- Half of a vacuum junction where a wafer tunnel crosses the way into a reactor. Two halves are joined on the plane square to the tunnel, through the junction's centre.
- Distances are from that centre. A tunnel tube, 203.2 mm outside, enters each half along the tunnel's axis.
- Four port tubes, 152.4 mm outside, lie in the joint plane at 90° to each other: reactor, transfer arm, pump below, wafer lift above. Their flange faces stand at 280, 200, 200 and 174 mm; each flange is 203 mm across and 22 mm thick.
- All axes must meet at the centre, and every tube is welded from inside.
- Air presses with 0.101 MPa; inside is 5e-11 mbar. Baked at 150 °C.
- Eight halves a year, which doesn't pay for press tools.

Six openings have to share one small vessel, and a sphere gives each tube a round edge to weld to. The half is spun from 304L sheet over a simple former, which suits eight a year.

The sphere is 304.8 mm across. Seen from the centre, the tunnel then takes 41.8° either side of its axis and a port 30°, which leaves 18°, or 48 mm, of metal between them. At 254 mm the angles would be 53.1° and 36.9°: together 90°, with nothing left.

The seam runs through the middle of all four ports, so both halves are the same piece. The holes are bored after the halves are welded together, which keeps weld shrinkage from moving their axes. The tunnel's opening removes the middle of the spinning.

The wall is 3.04 mm. The ports leave about 960 mm² along the seam, and air loads it with 0.101 × π × 152.4² / 960 = 8 MPa. The weakest section is a cut along the tunnel's axis through two opposite ports: it leaves about 560 mm², which the same load brings to 0.101 × π × 152.4² / 560 = 13 MPa.

The model, in FreeCAD:

```python
"""Far junction half."""

import FreeCAD as App
import Part
from FreeCAD import Vector

CF_TUBE = {160: 152.4, 200: 203.2}
TUNNEL_R = CF_TUBE[200] / 2
SPHERE_R, SPHERE_WALL = 152.4, 3.04
ARM_FACE, LINK_FACE, ION_FACE, HATCH_FACE = 200, 280, 200, 174

JUNCTION_PORTS = {"arm": (160, Vector(ARM_FACE, 0, 0)), "link": (160, Vector(-LINK_FACE, 0, 0)), "pump": (160, Vector(0, 0, -ION_FACE))}


def pierce(shape, ports, depth=130):
    """Bores the wall for each (flange, face)."""
    bores = [Part.makeCylinder(CF_TUBE[size] / 2, depth, face, face * -1) for size, face in ports]
    return shape.cut(bores)


def junction_half(ports):
    """The half toward -y; two are butt-welded, and the ports are then bored through the seam."""
    toward = Vector(0, -1, 0)
    half = Part.makeSphere(SPHERE_R, Vector(0, 0, 0), toward, 0, 90, 360)
    half = half.cut(Part.makeSphere(SPHERE_R - SPHERE_WALL, Vector(0, 0, 0), toward))
    half = half.cut(Part.makeCylinder(TUNNEL_R, SPHERE_R, Vector(0, 0, 0), toward))
    return pierce(half, ports, depth=170)


HALF_PORTS = {"far": [*JUNCTION_PORTS.values(), (160, Vector(0, 0, HATCH_FACE))]}

result = junction_half(HALF_PORTS["far"])
Part.show(result)
```
